- It feeds water into one end of a swinging jet tube and carries that end. Datum: the tube's end face, outward positive.
- Tube: stainless, 42 mm outside, bored to 33 mm for 17 mm inward.
- Fixed brass block: from 10 to 54 mm, with a 40 mm bore. Water enters from the side through a 16 mm port centred at 32 mm, where the bore is relieved over 17 mm.
- Water: 125 L/min at 20 bar, with fine grit.
- Motion: 40 degrees of slow swing.
- Side load in the block: up to 2.4 kN.
- The water must not push the tube along its axis.
- 40 a year.

If water came in at the end, 20 bar on a 40 mm bore would push with 2.5 kN. So it enters from the side, between two equal O-rings 15 mm either side of the port, and the pushes cancel.

Everything is round about one axis, so it is turned from 304 bar, which also welds to the tube. A 32.98 mm plug, 16 mm long, lines it up in the socket. A 42 mm collar seats on the tube's face and stops 2 mm short of the block.

The running part is 39.75 mm. A groove 16 mm wide faces the port at any swing, and a 14 mm cross hole leads from it to the 20 mm bore, where the water runs at 6.6 m/s. The O-ring grooves have a 35.2 mm root, which squeezes 3 mm cord by a fifth.

The side load acts 32 mm from the tube. At the plug that is 77 N m, or 25 MPa.

The part in CadQuery (millimetres):

```python
"""Jet spigot."""

import cadquery as cq
from math import radians, tan

SIDES = (-1, 1)
LEAD_IN = 0.5
JET_D = 42
JET_WALL = 5
JET_HALF = 356
BLOCK_W = 44
BLOCK_Y = 366
JET_SPIGOT = 40
JET_COLLAR = 8
JET_PLAY = 0.25


def cylinder(d, z0, z1):
    """A cylinder about z, d across, from z0 to z1."""
    return cq.Workplane("XY", origin=(0, 0, z0)).circle(d / 2).extrude(z1 - z0)


def drilled(z, d, depth):
    """The room of a blind hole up from z, with its drill point."""
    return (
        cq.Workplane("XZ", origin=(0, 0, z))
        .polyline([(0, 0), (d / 2, 0), (d / 2, depth), (0, depth + d / 2 * tan(radians(20)))])
        .close()
        .revolve(360, (0, 0, 0), (0, 1, 0))
    )


def groove(root, z, width):
    """The room of a groove round a shaft, from z up."""
    return cq.Workplane("XY", origin=(0, 0, z)).circle(root / 2 + 6).circle(root / 2).extrude(width)


JET_SOCKET, JET_PLUG_L = JET_D - 2 * JET_WALL + 1, 16
JET_PLUG = JET_SOCKET - 0.02
SPIGOT_END, FEED_Z = BLOCK_Y + BLOCK_W - JET_HALF, BLOCK_Y + BLOCK_W / 2 - JET_HALF
FEED_D, FEED_W, FEED_HOLE, SPIGOT_BORE, GROOVE_W, GROOVE_D = 32, 16, 14, 20, 4, 35.2
GROOVE_ZS = [FEED_Z + s * 15 for s in SIDES]

plug = cylinder(JET_PLUG, -JET_PLUG_L, 0).faces("<Z").edges().chamfer(LEAD_IN)
collar = cylinder(JET_D, 0, JET_COLLAR).edges("%CIRCLE").chamfer(LEAD_IN)
spigot = cylinder(JET_SPIGOT - JET_PLAY, JET_COLLAR, SPIGOT_END).faces(">Z").edges().chamfer(LEAD_IN)

part = plug.union(collar).union(spigot)
for z in GROOVE_ZS:
    part = part.cut(groove(GROOVE_D, z - GROOVE_W / 2, GROOVE_W))
part = part.cut(groove(FEED_D, FEED_Z - FEED_W / 2, FEED_W))
part = part.cut(drilled(-JET_PLUG_L, SPIGOT_BORE, JET_PLUG_L + FEED_Z + FEED_W / 2))

feed_hole = cq.Workplane("XZ", origin=(0, 0, FEED_Z)).circle(FEED_HOLE / 2).extrude(JET_D, both=True)
result = part.cut(feed_hole)
```
